A small unmanned aircraft has a centre wing and two removable outer panels. This part is the beam that carries the centre wing through the body. Datum: the aircraft's centre line, y outward.

- Its axis lies in one flat plane: square to the centre line as far as y = ±50 mm, then swept aft by 17.4 degrees.
- At each end a 15.9 mm square joiner slides in along the swept axis. It reaches 158 mm inward from the joint at y = 400 mm. Stay 5 mm short of that joint.
- Two 7075 strips, 1.2 mm thick, are bonded over and under the beam out to y = ±340 mm. They are 18 mm wide as far as y = 100 mm, then taper to 6 mm.
- The hardest landing bends the reinforced beam with about 100 N m at y = 86 mm.
- The wing is 38 mm deep inside.
- 60 a year.

The joiner settles the inside. A square tube of 18 x 0.9 mm has a 16.2 mm bore, which leaves the joiner 0.15 mm a side, and its flat faces take the 18 mm strips.

The tube alone has 3,010 mm⁴, and 100 N m would stress it to 100,000 × 9 / 3,010 = 299 MPa, beyond the yield of 6061-T6. With the strips the section has 7,040 mm⁴ and the tube sees 128 MPa, so I keep the thin wall. The tube then weighs about 0.14 kg.

I bend it from one length instead of joining three, so no splice sits where the moment is high. The bends have a radius of 150 mm on the axis, over eight times the tube's width, which spares the thin wall. Each arm stays straight for about 339 mm, more than the joiner needs. The ends stop at y = 395 mm, 5 mm along the axis from the joint.

CAD program (build123d, mm):

```python
"""Centre spar."""

import math
from build123d import *

PANEL_Y = 400
SWEEP = 17.4
SPAR, SPAR_WALL, SPAR_BEND_Y, SPAR_BEND_R = 18, 0.9, 50, 150
TUBE_R = 0.5
SPAR_GAP = 5  # from each end of the spar to the joint, along the axis
CUT = Mode.SUBTRACT


def sin(degrees):
    return math.sin(math.radians(degrees))


def cos(degrees):
    return math.cos(math.radians(degrees))


def tan(degrees):
    return math.tan(math.radians(degrees))


def inset_corners(corners, insets):
    """The corners of a clockwise chain after each side has moved inward."""
    points = [Vector(p) for p in corners]
    normals = [(b - a).normalized().cross(Vector(0, 0, 1)) for a, b in zip(points, points[1:])]
    moved = [points[0] + normals[0] * insets[0]]
    for point, m, n, d, e in zip(points[1:], normals, normals[1:], insets, insets[1:]):
        moved.append(point + Vector(d * n.Y - e * m.Y, e * m.X - d * n.X) / m.cross(n).Z)
    return moved + [points[-1] + normals[-1] * insets[-1]]


def rounded_chain(corners, radii, inset=0):
    """Lines and tangent arcs through corners; inset is one size, or one for each side, and a hollow corner's radius is negative."""
    insets = inset if isinstance(inset, list) else [inset] * (len(corners) - 1)
    points = inset_corners(corners, insets)
    edges, start = [], points[0]
    for before, corner, after, radius, d in zip(points, points[1:], points[2:], radii, insets):
        way_in, way_out = (corner - before).normalized(), (after - corner).normalized()
        reach = abs(radius - d) * tan(way_in.get_angle(way_out) / 2)
        edges.append(Edge.make_line(start, corner - way_in * reach))
        start = corner + way_out * reach
        edges.append(Edge.make_tangent_arc(corner - way_in * reach, way_in, start))
    return edges + [Edge.make_line(start, points[-1])]


SPAR_LEG = (PANEL_Y - SPAR_BEND_Y) / cos(SWEEP) - SPAR_GAP
CENTRE_SPAR_PATH = [(SPAR_LEG * sin(SWEEP), -SPAR_BEND_Y - SPAR_LEG * cos(SWEEP)), (0, -SPAR_BEND_Y),
                    (0, SPAR_BEND_Y), (SPAR_LEG * sin(SWEEP), SPAR_BEND_Y + SPAR_LEG * cos(SWEEP))]
corners = CENTRE_SPAR_PATH
radius = SPAR_BEND_R
size = SPAR
wall = SPAR_WALL

path = Wire(rounded_chain(corners, [radius] * (len(corners) - 2)))
with BuildPart() as part:
    with BuildSketch(Plane(path @ 0, x_dir=(0, 0, 1), z_dir=path % 0)):
        RectangleRounded(size, size, TUBE_R)
        Rectangle(size - 2 * wall, size - 2 * wall, mode=CUT)
    sweep(path=path)

result = part.part
```
